We need 400 hollow beams a year, each holding one rotor of a drone out from a joint and housing that rotor's controller. Measured from the beam's root, a 19.8 × 31.8 mm spigot with 4.9 mm corners enters 25 deep, cross-drilled 3 mm at 12.5 and 8 below mid-height, two 7 mm wide clamps grip a 22 × 34 outline with 6 mm corners at 282.5 and 306.5, each with a 3 mm locating screw from below, and the rotor lifts 41 N at 342.5; the end must stay open for a cap and lie at 316. The controller, 72 × 10 × 24, starts at 169, has M3 threads in one side at 179 and 227, and must shed its heat to the air outside, while the rotor's leads run in from the root.

Spigot and clamps fix a box of 22 × 34 with a 1 mm wall, so the first question is whether that is enough. Lift gives 41 N × 342.5 mm = 14 N m at the root; over 0.86 cm³ that is 16 MPa, which is low for 6063-T6.

An extruded box section is straight, closed and already the right shape, so the beam is sawn to 316 mm and only the openings are milled.

Ten slots in each side wall, 4 wide and 20 high at 12 mm pitch, cool the controller. They are centred on the beam's height, where bending stress is least, and start at 155, where the moment has fallen to about half. The third and seventh slots also pass the controller's two screws, so these need no holes of their own.

A 3 mm cross hole at 12.5 takes a pin that backs the glued root. Two 3.2 mm holes underneath take the clamps' locating screws.

The model, in CadQuery:

```python
"""Fork shell."""

import cadquery as cq

ARM_W = 22
ARM_H = 34
ARM_R = 6
FORK_WALL = 1
SHOULDER = 16
PIN_D, PEG_HOLE = 3, 3.2  # spring pins back every bonded spigot, and pegs every motor clamp
BRANCH = 332
VENT_S, VENT_PITCH, VENTS, VENT_W, VENT_H = 171, 12, 10, 4, 20
SOCKET_DEPTH = 25
BRANCH_PIN = (SHOULDER + SOCKET_DEPTH / 2, -8)
CLAMP_S = (298.5, 322.5)


def block(w, h, r, length):
    return (
        cq.Workplane("YZ", origin=(SHOULDER, 0, 0))
        .rect(w, h)
        .extrude(length)
        .edges("|X")
        .fillet(r)
    )


VENTS_AT = [VENT_S + k * VENT_PITCH for k in range(VENTS)]


def make_fork_shell():
    """Measured along x from the joint's middle, so the beam's root is at x = 16; z is up. A rotor's full thrust gives 16 MPa in it, and lifts its motor 0.6 mm."""
    length = BRANCH - SHOULDER
    bore = block(ARM_W - 2 * FORK_WALL, ARM_H - 2 * FORK_WALL, ARM_R - FORK_WALL, length)
    vents = (
        cq.Workplane("XZ")
        .pushPoints([(s, 0) for s in VENTS_AT])
        .slot2D(VENT_H, VENT_W, 90)
        .extrude(ARM_W, both=True)
    )
    pin_hole = (
        cq.Workplane("XZ")
        .moveTo(*BRANCH_PIN)
        .circle(PIN_D / 2)
        .extrude(ARM_W, both=True)
    )
    peg_holes = (
        cq.Workplane("XY", origin=(0, 0, -ARM_H / 2))
        .pushPoints([(s, 0) for s in CLAMP_S])
        .circle(PEG_HOLE / 2)
        .extrude(FORK_WALL)
    )
    return (
        block(ARM_W, ARM_H, ARM_R, length)
        .cut(bore)
        .cut(vents)
        .cut(pin_hole)
        .cut(peg_holes)
    )


result = make_fork_shell()
```
